- Job: joins the tops of two posts on a walking robot's pelvis and carries the eye for its safety line.
- Datum: midway between the posts, on their top faces; x sideways, y back, z up.
- Posts: each has two M5 tapped holes, at x = ±119 and ±131, y = 0. Upright ears on the posts stand 276 apart and end at z = 12.
- A sheet cover lies on the ears and on this part, so the top face is at z = 12. Its four M3 screws are at x = ±38 and ±100, y = 0. Nothing may stand above that face except the eye.
- Eye: M8 stud, collar Ø20, at x = 0, y = 30.
- Room under the cover: y = −14 to 45.
- Load: 800 N at the eye, up to 60° from upright, in any direction.
- Indoors. One a year.

The eye sits 30 mm behind the line of the posts, so the part is a straight beam with a nose. I cut both from one 12 mm 6061 plate by laser, then drill, countersink and tap it. It is 275.5 long, which leaves 0.25 to the ear at each end. At 276 it would take up all the room between the ears, and a beam cut slightly over size wouldn't go in.

The beam is 26 wide. For a straight pull, with the ends taken as free to turn, the worst section is where the nose's root radius ends, 22 from the middle: 400 N × 103 mm / 624 mm³ = 66 MPa. Even this pull twists the beam, because the eye sits 30 mm behind its line: 400 N × 30 mm = 12 N m in each half, or about 13 MPa of shear. Slanted pulls can add more twist, which the full 12 mm thickness resists.

The nose is 24 wide with a round end, which leaves 8 mm of metal round the stud. Its roots have a 10 mm radius, because bending and twist meet there. The end stops at y = 42, inside the cover.

Four countersunk M5 screws hold it, so their heads stay below the cover. The cover's M3 threads go right through.

The part in build123d (millimetres):

```python
"""Top beam. The brief's datum lies at (0, -25, 181) here; the axes run the same way."""

from build123d import *

CLEAR = {2: 2.4, 3: 3.4, 4: 4.5, 5: 5.5}
SINK = 2.24  # ISO 10642 head over thread diameter
PLATE_X = 138
BEAM_GAP = 0.25  # from each end to the post's ear, so that a laser-cut beam goes in
BEAM_Z, BEAM_T, BEAM_Y, BEAM_NOSE_R, EYE_Y = 181, 12, (-38, -12), 14, 5
TOP_Z = BEAM_Z + BEAM_T
BEAM_BOLTS = [(x, sum(BEAM_Y) / 2) for x in (119, 131)]
COVER_SCREWS = [(x, sum(BEAM_Y) / 2) for x in (-100, -38, 38, 100)]


def inside_corners(sketch):
    """The corners of a sketch that a cutter leaves round."""
    face, found = sketch.faces()[0], []
    for corner in face.vertices():
        at = Vector(corner)
        ways = [(1 - 2 * end) * edge.tangent_at(end) for edge in face.edges() for end in (0, 1) if (edge @ end - at).length < 1e-4]
        if sum(ways, Vector()).length > 0.05 and not face.is_inside(at + sum(ways, Vector()).normalized() * 0.1):
            found.append(corner)
    return found


def both_sides(points):
    return [(s * x, y) for s in (1, -1) for x, y in points]


with BuildPart() as beam:
    with BuildSketch(Plane.XY.offset(BEAM_Z)) as plan:
        with Locations((0, sum(BEAM_Y) / 2)):
            Rectangle(2 * (PLATE_X - BEAM_GAP), BEAM_Y[1] - BEAM_Y[0])
        with Locations((0, EYE_Y - BEAM_NOSE_R)):
            SlotCenterToCenter(2 * BEAM_NOSE_R, 2 * BEAM_NOSE_R - 4, rotation=90)
        fillet(inside_corners(plan), BEAM_NOSE_R - 4)
        with Locations((0, EYE_Y)):
            Circle(8 / 2, mode=Mode.SUBTRACT)
        with Locations(*COVER_SCREWS):
            Circle(3 / 2, mode=Mode.SUBTRACT)
    extrude(amount=BEAM_T)
    with Locations(*[(x, y, TOP_Z) for x, y in both_sides(BEAM_BOLTS)]):
        CounterSinkHole(CLEAR[5] / 2, SINK * 5 / 2, counter_sink_angle=90)

result = beam.part
```
